- Carries the turning arm of a gamma camera on its lift, and holds the arm's gearing.
- Datum: arm axis; x to the right from the arm's face.
- Bearing: outer ring 295 x 35 from x 35, twelve M10 on 270.
- Gear: 240 over the teeth, x 120 to 170. Two pinions, 76 over the teeth, 150 from the axis, 12.4 degrees above and 49.7 below the line to the rear.
- Their drive and brake sit at x 230, pilots 100 and 90. Needle bearings 42 x 30 carry the far ends, x 86 to 116.
- Lift plate: 339 behind the axis, reached through an upright slot 60 wide, centred on x 210.
- Four cables up to 10 thick pass along the axis.
- Seven cables, these four among them, cross to the lift in a duct in the neck's right face.
- End stop of the arm: a 25 mm pin, 108 in front of the axis, x 171 to 231. Encoder's reading head: M16, 57 in front of the axis.
- Load: 5.9 kN; at the lift plate about 4 kN m of bending and 2.3 kN m of twist.
- Quantity: 40 a year.

Three parallel bores must keep their centres, and a thick neck must leave the drum sideways. Welded up, that is many pieces. One grey iron casting does it, and a pattern pays at 40 a year. Walls lean 1 degree.

The drum has a radius of 159, which leaves about 8 mm round the bearing. The gear chamber is cast with 3 to 4 mm to the teeth. Each pinion runs in an 84 mm room. Its drive pilot and needle seat are bored in line from the right.

The neck is 40 thick, so 10 mm stay free on each side of the slot, and it is 300 high, because the bending acts in that direction: 4 kN m / (40 x 300² / 6) = 7 MPa in the plain section. The twist loads it harder: 2.3 kN m / (0.305 x 300 x 40²) = 16 MPa of shear, still low for grey iron.

Four M12 screws hold the neck. Two 16 mm dowels, 136 apart, take the twist: 2300 / 0.136 = 17 kN on each. A cast hole, 73 mm at its narrow end, passes the cables.

The part in CadQuery (millimetres):

```python
"""Hub housing."""

import math
import cadquery as cq


def polar(radius, angle, centre=(0, 0)):
    a = math.radians(angle)
    return centre[0] + radius * math.cos(a), centre[1] + radius * math.sin(a)


def bolt_circle(circle, angles, centre=(0, 0)):
    return [polar(circle / 2, a, centre) for a in angles]


PITCH = {3: 0.5, 4: 0.7, 5: 0.8, 6: 1, 8: 1.25, 10: 1.5, 12: 1.75}
CLEARANCE = {3: 3.4, 4: 4.5, 5: 5.5, 6: 6.6, 8: 9, 10: 11, 12: 13.5}
TWELVE = range(0, 360, 30)

GUIDE_TOP = 45
SEAT_DEPTH = 1
TIGHT = 0.02
LEAD_IN = 0.5
DRAFT = 1
COVE_R = 3
LEAN = math.tan(math.radians(DRAFT))
COLUMN_Y = 897
CORE_Y0 = 47
LIFT_BAR_T = 40
LIFT_SEAT_Y = CORE_Y0 - LIFT_BAR_T + SEAT_DEPTH
HUB_Y = 497
DRUM_R = 159
DRUM_X0 = 3
DRUM_X1 = 230
GREASE_D = 18
CARRIAGE_T = 24
CARRIAGE_Y1 = LIFT_SEAT_Y - GUIDE_TOP
CARRIAGE_Y0 = CARRIAGE_Y1 - CARRIAGE_T
NECK_X0, NECK_Z, NECK_Y = 190, 150, CARRIAGE_Y0 + COLUMN_Y - HUB_Y
NECK_BOLTS = [(z, 0) for z in (-128, -40, 30, 90)]
NECK_DOWELS = [(z, 0) for z in (-8, 128)]  # take the twist of the overhung arm
DUCT_Z, DUCT_W, DUCT_DEPTH, DUCT_Y0, CABLE_BORE = -84, 60, 18, 200, 76
RING_OD = 295
RING_W = 35
RING_X = 35
RING_OUTER_CIRCLE = 270
RING_SINK = 10.8
CHAMBER_R = 125
CHAMBER_X = 194
HUB_MODULE = 4
GEAR_TEETH = 58
PINION_TEETH = 17
GEAR_X1 = 170
PINION_ANGLE = 2 * 360 / 58
COLLAR_L = 19
BOLTED_PLAY = 0.16
PINION_CENTRES = HUB_MODULE * (GEAR_TEETH + PINION_TEETH) / 2
PINION_AXIS = polar(PINION_CENTRES, PINION_ANGLE)
NEEDLE_D = 42
NEEDLE_L = 30
BOSS_X0 = 76
BOSS_R = 54
PINION_ROOM = 84
UNIT_PILOT = 100
UNIT_FLANGE_T = 12
UNIT_SEAT = 55
PINION_DEPTH = 114
UNIT_BOLTS = bolt_circle(172, range(40, 400, 60), PINION_AXIS)
HOLD_ANGLE = -8 * 360 / GEAR_TEETH
HOLD_AXIS = polar(PINION_CENTRES, HOLD_ANGLE)
HOLD_TURN = 90 + (PINION_ANGLE + HOLD_ANGLE) / 2  # x toward the drive, where the flange has a flat
HOLD_PILOT = 90
HOLD_BOSS_R = 75
HOLD_BOLTS = bolt_circle(118, [HOLD_TURN + a for a in range(30, 360, 60)], HOLD_AXIS)
HUB_PIN_R = 108
HUB_PIN_D, HUB_PIN_DEPTH = 25, 59
READER_D = 16
HUB_POSTS = [polar(138, a) for a in (90, 180, 270)]

# The machined faces that holes are sunk from
RIGHT_FACE = cq.Plane((DRUM_X1, 0, 0), (0, 1, 0), (1, 0, 0))
RING_FACE = cq.Plane((RING_X + RING_W, 0, 0), (0, 1, 0), (-1, 0, 0))
NECK_FACE = cq.Plane(((NECK_X0 + DRUM_X1) / 2, NECK_Y, 0), (0, 0, 1), (0, 1, 0))


def cone(r0, r1, x0, x1, centre=(0, 0)):
    """A cone along x, about a centre (y, z)."""
    place = cq.Location(cq.Plane((x0, *centre), (0, -1, 0), (1, 0, 0)))
    return cq.Workplane(obj=cq.Solid.makeCone(r0, r1, x1 - x0).moved(place))


def bore(body, face, d, depth, points=((0, 0),)):
    """Flat-bottomed holes, so deep under the face."""
    for point in points:
        tool = cq.Workplane(face).workplane(offset=-depth).moveTo(*point).circle(d / 2).extrude(depth + 1)
        body = body.cut(tool)
    return body


def tap_drill(d):
    return round(d - PITCH[d] + 0.01, 1)


def tap(body, face, d, reach, points):
    """Blind tapped holes for screws that reach so deep, with room for the tap's lead."""
    lead = math.ceil(2 * PITCH[d])
    body = bore(body, face, d, reach + lead, points)
    return bore(body, face, tap_drill(d), reach + 2 * lead, points)


def hub_casting():
    """Drum, the pinions' bosses and neck as cast, drafted from the right face."""
    drum = cone(DRUM_R - LEAN * (DRUM_X1 - DRUM_X0), DRUM_R, DRUM_X0, DRUM_X1)
    boss = cone(BOSS_R + 2 - LEAN * (DRUM_X1 - BOSS_X0), BOSS_R + 2, BOSS_X0, DRUM_X1, PINION_AXIS)
    neck_z0 = NECK_Z - LEAN * (DRUM_X1 - NECK_X0)
    neck = (
        cq.Workplane("XZ")
        .polyline([(NECK_X0, -neck_z0), (DRUM_X1, -NECK_Z), (DRUM_X1, NECK_Z), (NECK_X0, neck_z0)])
        .close()
        .extrude(-NECK_Y)
    )
    casting = drum.union(boss).union(neck)
    casting = (
        casting.edges()
        .filter(lambda e: e.geomType() != "LINE" and abs(e.Center().x - NECK_X0) < 0.1)
        .fillet(2 * COVE_R)
    )
    casting = casting.union(cone(BOSS_R - 4, HOLD_BOSS_R, BOSS_X0, DRUM_X1, HOLD_AXIS))

    chamber = (
        cone(CHAMBER_R + LEAN * 72, CHAMBER_R - LEAN * (CHAMBER_X - 70), DRUM_X0 - 5, CHAMBER_X)
        .edges(">X")
        .fillet(2 * COVE_R)
    )
    cable_bore = cone(CABLE_BORE / 2, CABLE_BORE / 2 - 2 * LEAN * 50, NECK_X0, NECK_X0 + 50)
    return casting.cut(chamber).cut(cable_bore)


def neck_duct():
    length = NECK_Y + 30 - DUCT_Y0
    return (
        cq.Workplane("YZ", origin=(DRUM_X1 - DUCT_DEPTH, DUCT_Y0 + length / 2, DUCT_Z))
        .rect(length, DUCT_W)
        .extrude(DUCT_DEPTH + 1)
        .edges("|X")
        .fillet(12)
    )


housing = hub_casting()
housing = housing.cut(cq.Workplane("YZ").circle(RING_OD / 2 + 1).extrude(RING_X))  # lets the bearing in, with 1 mm to spare all round
housing = housing.cut(cq.Workplane("YZ").circle((RING_OD + BOLTED_PLAY) / 2).extrude(RING_X + RING_W))

for axis, pilot_d in ((PINION_AXIS, UNIT_PILOT), (HOLD_AXIS, HOLD_PILOT)):
    housing = bore(housing, RIGHT_FACE, PINION_ROOM, PINION_DEPTH, [axis])
    # A locating bore with a lead-in
    housing = bore(housing, RIGHT_FACE, pilot_d, UNIT_SEAT, [axis])
    housing = housing.cut(cone(pilot_d / 2, pilot_d / 2 + LEAD_IN, DRUM_X1 - LEAD_IN, DRUM_X1, axis))
    housing = bore(housing, RIGHT_FACE, NEEDLE_D, PINION_DEPTH + NEEDLE_L, [axis])
    housing = bore(housing, RIGHT_FACE, NEEDLE_D - 0.5, PINION_DEPTH + NEEDLE_L + 2, [axis])

housing = bore(housing, RIGHT_FACE, HUB_PIN_D - TIGHT, HUB_PIN_DEPTH, [(-HUB_PIN_R, 0)])
housing = housing.cut(neck_duct())

grease_plug = cq.Plane((160, *polar(DRUM_R - 1.2, 166)), (1, 0, 0), (0, *polar(1, 166)))
housing = housing.cut(cq.Workplane(grease_plug).workplane(offset=-45).circle(GREASE_D / 2).extrude(50))

housing = bore(housing, RIGHT_FACE, READER_D, DRUM_X1 - (GEAR_X1 + COLLAR_L + 0.5), [(-57, 0)])
# breathers; the casting is clamped through them
housing = bore(housing, RIGHT_FACE, CLEARANCE[8], DRUM_X1 - NECK_X0, bolt_circle(190, (90, 120, 150, 210, 240, 270)))

housing = tap(housing, RING_FACE, 10, 45 - (RING_W - RING_SINK), bolt_circle(RING_OUTER_CIRCLE, TWELVE))
housing = tap(housing, RIGHT_FACE, 8, 30 - UNIT_FLANGE_T, UNIT_BOLTS + HOLD_BOLTS)
housing = tap(housing, NECK_FACE, 12, 50 - CARRIAGE_T, NECK_BOLTS)
housing = tap(housing, RIGHT_FACE, 4, 6, HUB_POSTS)

# Blind holes that dowels are pressed into, drilled deeper by the reamer's lead
housing = bore(housing, NECK_FACE, 16 - TIGHT, 30, NECK_DOWELS)
housing = bore(housing, NECK_FACE, 15.5, 32, NECK_DOWELS)

result = housing
```
